Inside an earthed steel case, mains-live parts sit close to floor and walls. Design the insulation between them, one per unit, 100,000 a year.

Millimetres: x from the case's front, y from the near wall's outer face, z from the underside. Inner faces: floor z 0.76, near wall y 0.76, far wall y 72 at its nearest.

Live parts: soldered leads down to z 6.5, to be covered over the floor from x 36 to 235, the foremost being the mains plug's two pins at (38, 17.5) and (38, 25.4); a capacitor, 30 in diameter, lying along the near wall from x 111 to 170, axis at y 18.3, z 23; a heat sink from x 78 to 166, up to z 35.5, 2.5 from the far wall.

Keep clear of: a flange on the floor up to y 5; a lap on the near wall up to x 107; a fan opening up to x 59, beyond y 30.7. Posts of 5.4 pass through at (69, 65), (105, 11.8), (173, 65), (177, 11.8), (231, 11.8). Two more stand in front, at (29, 10) and (37.5, 7.7). The air reaches 70 °C, and the material must be flame-retardant.

Floor and both walls can share one piece: polycarbonate film, V0 grade, 0.38 mm thick, die-cut flat and then folded. It stands 70 °C and is stiff enough to hold its folds.

On the floor it runs from x 33 to 240. From x 45 on, it starts at y 5.5, beside the flange. In front it is cut back at y 30.5 and x 60 to leave the fan's opening free. Five holes of 5.8 mm give the posts 0.2 mm all round.

From x 33 to 45 it is a tongue, between y 11.5 and 30.5. Without this, the film would stop 7 mm short of the mains plug's two pins at x 38, which have only 5.7 mm of air between them and the bare floor. The tongue covers both pins and stays 1 mm clear of the two front posts.

The near flap runs from x 110, clear of the lap, to 190, and so covers the whole capacitor. It ends at z 34, where the round can is already 7 mm from the wall. The far flap runs from x 74 to 172, at least 4 mm past each end of the heat sink, and rises to z 38, above its top. The corners beside the flaps have a 1 mm radius, so that the film doesn't tear from them.

The part in FreeCAD (millimetres):

```python
"""Lower liner."""

import math

import FreeCAD as App
import Part
from FreeCAD import Vector

LENGTH, WIDTH, HEIGHT = 265, 73.5, 40  # the case, outside
T = 0.76  # sheet
LINER_T = 0.38
LINER_R = 0.6
FLAP_TOPS = (34, 38)  # the lower liner is folded up both walls
LOWER_LINER = [(45, 5.5), (110, 5.5), (110, 0), (190, 0), (190, 5.5), (240, 5.5), (240, 70.5), (172, 70.5), (172, WIDTH), (74, WIDTH), (74, 70.5),
               (60, 70.5), (60, 30.5), (33, 30.5), (33, 11.5), (45, 11.5)]  # the tongue in front lies under the mains plug's pins
BOARD_SCREWS = [(37.5, 7.7), (69, 65), (105, 11.8), (173, 65), (177, 11.8), (231, 11.8), (257.5, 65)]
STANDOFF_D = 5.4


def make_film(thickness, outline, holes, hole_d):
    """A die-cut piece; its outline is a list of corners."""
    corners = [Vector(x, y, 0) for x, y in outline]
    film = Part.Face(Part.makePolygon(corners + corners[:1])).extrude(Vector(0, 0, thickness))
    film = film.makeFillet(1, [e for e in film.Edges if e.BoundBox.ZLength > thickness / 2])
    return film.cut([Part.makeCylinder(hole_d / 2, thickness, Vector(x, y, 0)) for x, y in holes])


def line(y1, z1, y2, z2):
    """A straight edge of the liner's section."""
    return Part.makeLine(Vector(0, y1, z1), Vector(0, y2, z2))


def bend(y, z, radius, side):
    """A quarter circle about (y, z) from the wall to the floor; side is -1 for the near wall, 1 for the far one."""
    centre = Vector(0, y, z)
    d = radius * math.sqrt(0.5)
    return Part.Arc(
        centre + Vector(0, side * radius, 0),
        centre + Vector(0, side * d, -d),
        centre + Vector(0, 0, -radius),
    ).toShape()


near, far = T, WIDTH - 2 * T  # the far flap lies on the wall's joggle
outer_r = LINER_R + LINER_T
bend_z = T + outer_r
section = Part.Wire([
    line(near, FLAP_TOPS[0], near, bend_z),
    bend(near + outer_r, bend_z, outer_r, -1),
    line(near + outer_r, T, far - outer_r, T),
    bend(far - outer_r, bend_z, outer_r, 1),
    line(far, bend_z, far, FLAP_TOPS[1]),
    line(far, FLAP_TOPS[1], far - LINER_T, FLAP_TOPS[1]),
    line(far - LINER_T, FLAP_TOPS[1], far - LINER_T, bend_z),
    bend(far - outer_r, bend_z, LINER_R, 1),
    line(far - outer_r, T + LINER_T, near + outer_r, T + LINER_T),
    bend(near + outer_r, bend_z, LINER_R, -1),
    line(near + LINER_T, bend_z, near + LINER_T, FLAP_TOPS[0]),
    line(near + LINER_T, FLAP_TOPS[0], near, FLAP_TOPS[0]),
])
liner = Part.Face(section).extrude(Vector(LENGTH, 0, 0))

result = liner.common(make_film(HEIGHT, LOWER_LINER, BOARD_SCREWS[1:-1], STANDOFF_D + 0.4))
Part.show(result)
```
